- Carries a boat's propeller shaft through the hull and holds its bearings, grease and seal.
- Datum: the forward face of the propeller's thrust washer. The coupling's washer faces it 56.4 mm further forward.
- Hull: 8.1 mm holes through a wall at 23 to 25 mm and through a bulkhead whose forward face is at 47 mm.
- Shaft 3.96 mm, 6,000 rpm. Two bushes, 5.96 outside and 8 long, as far apart as possible.
- Lip seal 8 outside, 3 long, at the inboard end, fitted after the shaft.
- Thrust up to 15 N, ahead and astern.
- Grease is refilled from outside by syringe, with everything in place. A silicone sleeve, 7 bore and 8 long, closes the opening.
- Fresh water; 4,000 a year.

Apart from one small cross hole, every surface here is round and shares one axis, so I turn it from free-cutting brass, which resists fresh water. The length is 56 mm, which leaves 0.2 mm of play at each washer.

The body is 8 mm outside with a 6 mm bore, straight through for both bushes. Between them it holds about half a millilitre of grease. The last 9 mm swell to a 12 mm head, which leaves 2 mm of wall round the pressed seal in its 8 mm seat. The head's shoulder meets the bulkhead, so thrust astern goes into the hull directly; thrust ahead is left to the bond, at under 0.2 MPa.

A 1.5 mm cross hole sits 14 mm from the after end. There it is clear of the bush, which ends at 8 mm, and the sleeve fits over it before the hull wall begins.

The part in build123d (millimetres):

```python
"""Stern tube. The head holds the lip seal. A syringe fills the tube with grease from outside, by a hole that a silicone sleeve covers.

z = 0 is the after end, 0.2 forward of the thrust washer's face. z points forward, and -y down, where the hole opens.
"""

from build123d import *

TUBE_Y, TUBE_LENGTH, TUBE_D, TUBE_HEAD_D, TUBE_HEAD = 70, 56, 8, 12, 9
BUSH_D = 6
LIP_SEAL_D = 8
LIP_SEAL_LENGTH = 3
GREASE_Y = 84
GREASE_HOLE = 1.5


def outline(corners, plane=Plane.XY):
    """A polygon through corners (u, v) or (u, v, radius)."""
    with BuildSketch() as sketch:
        with BuildLine():
            Polyline([c[:2] for c in corners], close=True)
        make_face()
        for u, v, radius in (c for c in corners if len(c) > 2 and c[2]):
            fillet(sketch.vertices().sort_by_distance((u, v, 0))[0], radius)
    return plane * sketch.sketch.face()


def rod(x, z, y0, y1, d):
    """A cylinder along y, which here lies across the tube."""
    return Solid.make_cylinder(d / 2, abs(y1 - y0), Plane((x, min(y0, y1), z), z_dir=(0, 1, 0)))


def revolved(profile):
    """A solid of revolution about z from its outline (radius, z)."""
    with BuildPart() as part:
        revolve(outline(profile, Plane.XZ), Axis.Z)
    return part.part


r, head, seat, neck = TUBE_D / 2, TUBE_HEAD_D / 2, TUBE_LENGTH - LIP_SEAL_LENGTH - 0.2, TUBE_LENGTH - TUBE_HEAD
with BuildPart() as tube:
    add(revolved([(BUSH_D / 2, 0), (r - 0.3, 0), (r, 0.3), (r, neck), (head, neck), (head, TUBE_LENGTH - 0.5), (head - 0.5, TUBE_LENGTH),
                  (LIP_SEAL_D / 2 + 0.3, TUBE_LENGTH), (LIP_SEAL_D / 2, TUBE_LENGTH - 0.3), (LIP_SEAL_D / 2, seat), (BUSH_D / 2, seat)]))
    add(rod(0, GREASE_Y - TUBE_Y, -TUBE_D, 0, GREASE_HOLE), mode=Mode.SUBTRACT)

result = tube.part
```
